Needed: 400 rods a year, each joining a robot's crank to the tail of its forearm, so that a motor at the shoulder can tip the forearm.

- The two pin axes are parallel and 1,100 mm apart.
- Each end turns on a bought bearing unit, sealed and preset: 40 mm bore, 80 mm outside, 45 mm wide, centred on the rod's middle plane. It must not creep or shift in the rod.
- The rod swings 62° one way and 66° the other from square to the crank.
- Force along the rod: about 13 kN at rest at full reach, up to 43 kN at peak motor torque, in both directions.
- It works in slots 70 mm wide, centred on its middle plane. At the crank the slot's floor passes 59 mm from the pin's axis.
- Dusty hall, several shifts a day.

The force reverses, so the rod must resist buckling as well as pull. I cast it in ductile iron as one solid bar with an eye at each end; only the eyes need cores. The shank is 50 × 46 mm. Its buckling load over 1,100 mm is about 500 kN, far above 43.

The eyes are 112 mm across, which clears the slot's floor by 3 mm, and 55 mm wide. The weakest section is beside the bearing: two walls of 16 × 55 mm, or about 1,750 mm², with a mean of 25 MPa at the peak.

Each bearing is pressed into a P7 bore against a shoulder, and a circlip holds the other side. Both bores are cut from the same side, in one clamping, which keeps their axes parallel. The eye faces lie 26 and 29 mm from the middle plane; the wider side holds the circlip's groove. At least 6 mm stay free in the slot.

The part in CadQuery (millimetres):

```python
"""Link rod."""

import math
import cadquery as cq

ARM_LENGTH = 1100
DRAFT = 1.2
LEAD_IN = 1  # the chamfer at the mouth of a milled seat or spigot
ROD_EYE_D = 112
ROD_EYE_Y = (-26, 29)
LINK_BEARING = (40, 80, 45)
LINK_CIRCLIP, LINK_GROOVE = (70, 83.5, 2.5), 2.65  # DIN 472

# The arm, seen from the side, in x and z
half = [(40, 20), (25, 130), (25, ARM_LENGTH - 130), (40, ARM_LENGTH - 20)]
corners = half + [(-x, z) for x, z in half[::-1]]
outline = cq.Face.makeFromWires(cq.Wire.makePolygon([cq.Vector(x, 0, z) for x, z in corners], close=True))
outline = outline.fillet2D(300, [v for v in outline.Vertices() if abs(v.Center().x) < 30])
outline = outline.fillet2D(12, [v for v in outline.Vertices() if abs(v.Center().x) > 39])
body = (
    cq.Workplane("XZ")
    .add(outline.outerWire())
    .toPending()
    .extrude(23, taper=DRAFT)
    .faces("<Y")
    .edges()
    .fillet(8)
    .mirror("XZ", union=True)
)

# The eyes, with draft away from the parting plane
low, high = ROD_EYE_Y
r = ROD_EYE_D / 2
slope = math.tan(math.radians(DRAFT))
eye = (
    cq.Workplane("XY")
    .polyline([(0, low), (r + low * slope, low), (r, 0), (r - high * slope, high), (0, high)])
    .close()
    .revolve(360, (0, 0, 0), (0, 1, 0))
)
body = body.union(eye).union(eye.translate((0, 0, ARM_LENGTH)))

# Bores, bearing seats and circlip grooves
eyes = [(0, 0), (0, ARM_LENGTH)]
seat_floor = -LINK_BEARING[2] / 2
groove_top = LINK_BEARING[2] / 2 + LINK_GROOVE
result = (
    body.copyWorkplane(cq.Workplane("XZ", origin=(0, high, 0)))
    .pushPoints(eyes)
    .circle(70 / 2)
    .cutBlind(high - low)
    .copyWorkplane(cq.Workplane("XZ", origin=(0, high, 0)))
    .pushPoints(eyes)
    .circle((LINK_BEARING[1] - 0.05) / 2)  # 80 P7
    .cutBlind(high - seat_floor)
    .copyWorkplane(cq.Workplane("XZ", origin=(0, groove_top, 0)))
    .pushPoints(eyes)
    .circle(LINK_CIRCLIP[1] / 2)
    .cutBlind(LINK_GROOVE)
    .faces(">Y")
    .edges(cq.selectors.RadiusNthSelector(0))
    .chamfer(LEAD_IN)
)
```
